Ten magnets stand around the core of a small servo motor's rotor, and this sheet, stacked into cores 19 mm long, each of 37 such sheets and a 0.5 mm end sheet pierced for the last one's pegs, carries them and passes their torque to the shaft. From the axis, the shaft's seat is 24.04 mm in diameter; the magnets sit every 36°, each 33° wide with a hollow foot of 19.9 mm radius, and are glued on. The rotor turns at 3000 rpm at about 100 °C, each sheet passes up to 0.1 N m, and 1.48 million sheets are needed a year.

The magnets need a steel path behind them and something to set their spacing. Stamped sheet gives both from one die, where a solid core would need its ribs milled. The material is M400-50A, 0.5 mm thick.

The rim is 39.7 mm across, which leaves 0.05 mm for glue under each magnet. Between two magnets there are 3°, or 1.04 mm, and a rib 0.9 mm wide stands in each gap. It is 0.6 mm high, enough to locate a magnet's foot.

The bore is 24 mm, so the core is 0.04 mm tight on the shaft and friction carries the torque.

Five pegs, 1.5 mm across and 0.25 mm high, are pushed out of the sheet on a radius of 15.5 mm, about midway between bore and rim. Each stands over a pit of the same size, so the sheets lock together as the die stacks them.

The part in OpenSCAD (millimetres):

```openscad
// Rotor lamination. The die presses its five pegs into the pits of the next sheet

$fn = 96;

SHEET = 0.5;
INTERLOCK_D = 1.5;
INTERLOCK_H = 0.25;
CORE_BORE = 24;
POLES = 10;
CORE_D = 39.7;
RIB_W = 0.9;
RIB_H = 0.6;
RIB_R = 0.25;
CORE_INTERLOCKS = 5;
CORE_INTERLOCK_R = 15.5;
eps = 0.01;

// Ribs on the rim locate the magnets.
module rotor_outline() {
    difference() {
        union() {
            circle(d = CORE_D, $fn = 360);
            for (k = [0 : POLES - 1])
                rotate((k + 0.5) * 360 / POLES)
                    translate([CORE_D / 2, 0])
                        offset(r = RIB_R)
                            square([2 * RIB_H - 2 * RIB_R, RIB_W - 2 * RIB_R], center = true);
        }
        circle(d = CORE_BORE, $fn = 360);
    }
}

module rotor_interlocks() {
    for (k = [0 : CORE_INTERLOCKS - 1])
        rotate(k * 360 / CORE_INTERLOCKS)
            translate([CORE_INTERLOCK_R, 0, 0])
                children();
}

difference() {
    union() {
        linear_extrude(SHEET) rotor_outline();
        rotor_interlocks()
            cylinder(d = INTERLOCK_D, h = SHEET + INTERLOCK_H);
    }
    rotor_interlocks()
        translate([0, 0, -eps])
            cylinder(d = INTERLOCK_D, h = INTERLOCK_H + eps);
}
```
